Design the hub on which a mower's rear lift crank swings, 800 a year. It is welded into a 30.25 mm hole in the crank's 8 mm plate, and turns on a fixed 19.96 mm journal by two flanged plain bushes, 20 × 23 mm, with 15 mm barrels and flanges 30 mm across and 1.5 mm thick. Measured outboard from the plate's inner face, the journal is free from −2 to +37 mm, between an end washer and a collar. The deck can push the crank sideways with 97 N at 262 mm from the journal, and a jammed lift can pull with 3.4 kN at −7.6 mm; the joint swings 31° in dust and wet.

Length is what steadies a swinging arm, so the hub uses all that the journal offers: 39 mm less two 1.5 mm flanges and 1 mm of end float leaves 35 mm. The bushes go in from both ends, their centres 20 mm apart. The sideways push then loads each with 97 × 262 / 20 = 1.3 kN. In a jam the inner one sees 3.4 × 35.1 / 20 = 6.0 kN, or 20 MPa on its 20 × 15 mm.

The hub is turned from S235 bar, which welds well to the crank. A 30 mm spigot, 8 mm long, fills the plate's hole, and the 35 mm body behind it gives a shoulder that sets the hub square.

The bore is 23 mm right through, so both seats are reamed in one pass and stay in line. That is done after welding, which would pull a finished bore out of round. Both ends have 0.5 mm chamfers to lead the bushes in.

CAD program (CadQuery, mm):

```python
"""Rear hub."""

import cadquery as cq

CRANK_T = 8
HUB_D = 35
HUB_SPIGOT = 30
HUB_L = 35
BUSH_OD = 23
bore = BUSH_OD

result = (
    cq.Workplane("XY")
    .circle(HUB_SPIGOT / 2)
    .extrude(CRANK_T)
    .faces(">Z")
    .workplane()
    .circle(HUB_D / 2)
    .extrude(HUB_L - CRANK_T)
    .faces(">Z")
    .workplane()
    .hole(bore)
    .faces("<Z or >Z")
    .edges()
    .chamfer(0.5)
)
```
